Water enters a drone's spray lance through this part, at 200 bar with peaks of 240, 40 a year. Behind it is a valve with a G1/4 port threaded 12 mm deep, sealed by a bonded washer 13.74 x 20.57 x 2.03 mm; ahead is a stainless pipe, 5 mm outside and 4 mm inside, that starts 13 mm inside the lance. The lance is an aluminium tube, 28 mm outside and 26.4 mm inside, with two opposite 3.4 mm holes 4.5 mm from its end, and it mustn't turn or slide when the valve is tightened or the jet pushes back with 25 N.

The pipe is stainless and has to be welded on, so I choose 316. The part is turned from 27 mm hexagon bar, which leaves spanner flats on the flange for holding it while the valve is tightened. The spanner must be a thin one, under 8 mm, to go between the tube and the valve. The part is passivated after welding.

The G1/4 stud is 13 mm long. The washer takes 2 mm, so 11 mm enters the 12 mm port without bottoming. A short full-diameter spigot at the flange centres the washer, and a relief lets the thread end cleanly.

A 26.1 mm plug fits 9 mm into the lance. Two M3 threads in its sides take screws through the tube's holes, and these carry the recoil and keep the part from turning in use. The threads end over 2 mm from the 4 mm water bore. The screws can't take the valve's tightening: some 30 N m would put 30 / 0.028 = 1070 N on each, and 1070 / (3 x 0.8) = 450 MPa on the edge of its hole in the tube, more than the aluminium bears. The spanner on the flange has to take that torque.

Ahead of the plug an 8 mm nipple takes the pipe in a socket 8 mm deep. At 240 bar its thick wall sees 24 x (8² + 5.1²) / (8² - 5.1²) = 57 MPa at the bore, against a yield of about 205 MPa for annealed 316.

CAD program (OpenSCAD, mm):

```openscad
// Lance inlet. Hexagon bar, for the spanner; z = 0 at the tube's end. A G1/4 stud for the valve, with a spigot that centres the seal.

$fn = 96;
eps = 0.01;

PITCH = 0.5;  // M3
TAP_RUNOUT = 2;  // a blind hole is drilled this far past its thread
G14 = 13.157;
G14_ROOT = 11.2;
PIPE_SOCKET = 8;
WATER_BORE = 4;
NIPPLE_D = 8;
PIPE_SEAT = 5.1;
PLUG_D = 26.1;
INLET_STUD = 13;
INLET_SPIGOT = 1.5;
INLET_RELIEF = 2.5;
INLET_FLATS = 27;
INLET_FLANGE = 6;
INLET_PLUG = 9;
INLET_NIPPLE = 12;
INLET_TAP = 6;

// A blind tapped hole from z = 0 down, with its drilled run-out and point.
module tapped(d, depth) {
    r = (d - PITCH) / 2;
    end = -depth - TAP_RUNOUT;
    rotate_extrude()
        polygon([[0, eps], [d / 2, eps], [d / 2, -depth], [r, -depth], [r, end], [0, end - r * 0.6]]);
}

INLET_HOLES = [1, -1];  // along x

// From z = 0 down: the pipe's seat, and the water bore on from its floor.
module pipe_socket() {
    r = PIPE_SEAT / 2;
    rotate_extrude()
        polygon([[0, eps], [r, eps], [r, -PIPE_SOCKET], [WATER_BORE / 2, -PIPE_SOCKET],
                 [WATER_BORE / 2, -50], [0, -50]]);
}

module hexagon(flats, z, height) {
    translate([0, 0, z])
        cylinder(r = flats / 2 / cos(30), h = height, $fn = 6);
}

plug = PLUG_D / 2;
root = G14_ROOT / 2;
face = -INLET_FLANGE;
top = INLET_PLUG + INLET_NIPPLE;
neck = face - INLET_SPIGOT;
r = INLET_FLATS / 2;

difference() {
    intersection() {
        rotate_extrude()
            polygon([
                [0, face - INLET_STUD],
                [root, face - INLET_STUD],
                [G14 / 2, face - INLET_STUD + 1],
                [G14 / 2, neck - INLET_RELIEF],
                [root, neck - INLET_RELIEF],
                [root, neck],
                [G14 / 2, neck],
                [G14 / 2, face],
                [r - 0.5, face],
                [r + 2.5, face + 1.7],
                [r + 2.5, 0],
                [plug, 0],
                [plug, INLET_PLUG - 1],
                [plug - 1, INLET_PLUG],
                [NIPPLE_D / 2, INLET_PLUG],
                [NIPPLE_D / 2, top],
                [0, top]
            ]);
        hexagon(INLET_FLATS, -top - eps, 2 * (top + eps));
    }
    translate([0, 0, top])
        pipe_socket();
    for (side = INLET_HOLES)
        translate([side * plug, 0, INLET_PLUG / 2])
            rotate([0, side * 90, 0])
                tapped(3, INLET_TAP);
}
```
